Wanted: a one-piece rudder for a model submarine, 1,000 a year. It swings ±35° behind an upper and a lower fin. Datum: the hinge line where it crosses the hull's axis; x along the span (negative is down), y aft.
- Fins: 4.4 mm thick, trailing edges at y -2.7. Each has a 6 mm hinge lug from 65.3 to 68.8 mm off the axis.
- Outline: the rudder ends level with the fins' tips, 71 mm off the axis, and with the boat's end at y 24.
- Hinges: a brass sleeve with a 0.5 mm flange turns in each lug and is clamped on the rudder by a 2.2 mm tapping screw, which enters it by 8.4 mm. Allow 0.3 mm of end play.
- A stern plane swings ±30° about the level axis through the datum. Its middle bar, 4.4 mm thick, reaches from y -2.2 to 3.2 and passes through the rudder.
- Horn: 1.9 mm sheet at x -27, with a 12 mm tab centred at y 10.
- The propeller's hub ends at y -4.
- Load: 0.4 N m from a stalled servo, in water.

Rudder and stern plane want the same place, so the rudder is notched for the other's bar. Turned by 30°, the bar's corners reach 3.3 mm above and below the level axis, so the notch is 8 mm wide. It ends 6.5 mm behind the hinge line; with the rudder at 35° that still clears the bar by about 0.5 mm. Behind it the blade runs on in one piece to y 24, which joins both halves without a separate yoke.

It is moulded in ABS. The nose is round about the hinge line with a radius of 2.2 mm, so the gap to the fins stays 0.5 mm at any angle. The flanks taper to a 1.2 mm edge.

The ends are cut back to 64.5 mm beside the lugs, which leaves room for the sleeve's flange and 0.3 mm of play. Pilots of 1.7 mm, 10.5 mm deep, are drilled there, with 1.35 mm of plastic on each side. A through slot of 2.1 x 12.2 mm takes the horn's tab, so the servo's torque goes into plastic as well as glue.

The part in CadQuery (millimetres):

```python
"""Rudder."""

import cadquery as cq

LENGTH = 900
HINGE_Y, HALF_SPAN = 876, 71
FIN_T = 4.4
HINGE_GAP = 0.5
LUG_D = 6
LUG_FROM = 65.3
FLAP_TAIL_T = 1.2
NOTCH_DEPTH, NOTCH_HALF = 6.5, 4
FLAP_PLAY = 0.3
SLEEVE_FLANGE = 0.5
HORN_AT, HORN_T, HORN_TAB_Y, HORN_TAB = 27, 1.9, 10, 12  # at full throw the clevises pass outside the propeller's disc
HINGE_PILOT_D, HINGE_PILOT = 1.7, 10.5
TAB_PLAY = 0.2
FLAP_CHORD = LENGTH - HINGE_Y
FLAP_END = LUG_FROM - FLAP_PLAY - SLEEVE_FLANGE


def flap(drilled):
    """What rudder and stern plane share: span along x, origin on the hinge line."""
    blade = (
        cq.Workplane("YZ")
        .moveTo(0, FIN_T / 2)
        .threePointArc((-FIN_T / 2, 0), (0, -FIN_T / 2))
        .lineTo(FLAP_CHORD, -FLAP_TAIL_T / 2)
        .lineTo(FLAP_CHORD, FLAP_TAIL_T / 2)
        .close()
        .extrude(HALF_SPAN, both=True)
    )
    lug_room = (  # room for the fins' lugs
        cq.Workplane("XY")
        .pushPoints([(HALF_SPAN, 0), (-HALF_SPAN, 0)])
        .rect(2 * (HALF_SPAN - FLAP_END), LUG_D + 2 * HINGE_GAP)
        .extrude(FIN_T, both=True)
    )
    horn_slot = (
        cq.Workplane("XY")
        .center(-HORN_AT, HORN_TAB_Y)
        .rect(HORN_T + TAB_PLAY, HORN_TAB + TAB_PLAY)
        .extrude(FIN_T, both=True)
    )
    blade = blade.cut(lug_room).cut(horn_slot)
    if drilled:
        for k in (1, -1):
            pilot = (
                cq.Workplane("YZ", origin=(k * FLAP_END, 0, 0))
                .circle(HINGE_PILOT_D / 2)
                .extrude(-k * HINGE_PILOT)
            )
            blade = blade.cut(pilot)
    return blade


drilled = True

# the notch through which the stern plane's joiner passes
notch = (
    cq.Workplane("XY")
    .slot2D(2 * NOTCH_DEPTH, 2 * NOTCH_HALF, 90)
    .extrude(FIN_T, both=True)
)

result = flap(drilled).cut(notch)
```
